A small camera under the robot's screen looks down at the floor ahead. Design what holds it; 300 a year.

Datum: midway between two plastic bosses, on their end faces. These faces are parallel to the screen, and the bosses carry M3 threads 34 mm apart, screwed from behind. "Up" means up along the screen.

The camera looks 66 degrees below the screen's own direction. The centre of its flat back lies 14.2 mm below the datum and 11.8 mm behind it. The back has two M3 threads 30 mm apart, level with each other. The camera weighs 60 g and has a plug at one end of its back, 35 mm from the centre, which must stay free. Behind it the housing is open over a width of 140 mm.

Shocks reach 10 g, and the aim must not shift.

Two flat seats meet at 66 degrees, so a strip with a single bend joins them. The bend sets the camera's aim, and there is nothing to adjust or work loose.

I use 1.5 mm 5052 aluminium, which takes an inside radius of one thickness without cracking. The tight bend matters, because only some 20 mm are available for the camera's side and 13 mm for the bosses' side.

At 10 g the camera pulls with 6 N, about 25 mm from the bosses: 150 N mm. The strip is 48 mm wide, 18 mm³ in bending, so the stress is about 8 MPa and the aim holds.

That width runs 9 mm past the camera's screws and stops 11 mm short of the plug's centre. All four holes are 3.6 mm for M3 screws. The camera is screwed to the strip first, outside the housing, and the pair then goes in from behind.

The model, in build123d:

```python
"""Camera strap.

The origin is the middle of the lower edge of the head's face; y runs up along the screen and z out of it, toward the user.
The datum between the bosses lies at (0, 20.5, -27).
"""

from math import cos, radians, sin, tan
from build123d import *

SIDES = (-1, 1)  # left, right
PANE_T = 2
CAMERA_BACK = 23
CAMERA_SCREW_X = 15
THIN_T = 1.5
HEAD_EDGE = (-353, 0, 957)
HEAD_LEAN = 30
CHIN_X = -350
CHIN_Z = 947
CHIN_LEAN = 36
CHIN_L = 46
CHIN_SCREWS, CHIN_BOSS_Z = [(s * 17, 20.5) for s in SIDES], -27
HEAD = Plane(HEAD_EDGE, x_dir=(0, -1, 0), z_dir=(-cos(radians(HEAD_LEAN)), 0, sin(radians(HEAD_LEAN)))).location
CHIN = Plane((CHIN_X, 0, CHIN_Z), x_dir=(0, -1, 0), z_dir=(-cos(radians(CHIN_LEAN)), 0, -sin(radians(CHIN_LEAN)))).location * Pos(0, -CHIN_L / 2)


def folded(plane, points, t, r=None):
    """The section of a bent sheet about its middle line; the inside radius is one thickness unless given."""
    with BuildSketch(plane) as section:
        with BuildLine():
            FilletPolyline(*points, radius=(r or t) + t / 2)
        trace(line_width=t)
    return section.sketch


back = HEAD.inverse() * CHIN * Pos(0, 0, -PANE_T - CAMERA_BACK - THIN_T / 2)
low, z = (back * Pos(0, -8)).position, CHIN_BOSS_Z - THIN_T / 2
knee = low.Y + (z - low.Z) / tan(radians(HEAD_LEAN + CHIN_LEAN))
section = folded(Plane.YZ, [(low.Y, low.Z), (knee, z), (CHIN_SCREWS[0][1] + 5, z)], THIN_T)
with BuildPart() as strap:
    extrude(section, amount=CAMERA_SCREW_X + 9, both=True)
    with Locations(*[back * Pos(s * CAMERA_SCREW_X, 0) for s in SIDES], *[Pos(*p, z) for p in CHIN_SCREWS]):
        Cylinder(1.8, 2 * THIN_T, mode=Mode.SUBTRACT)

result = strap.part
```
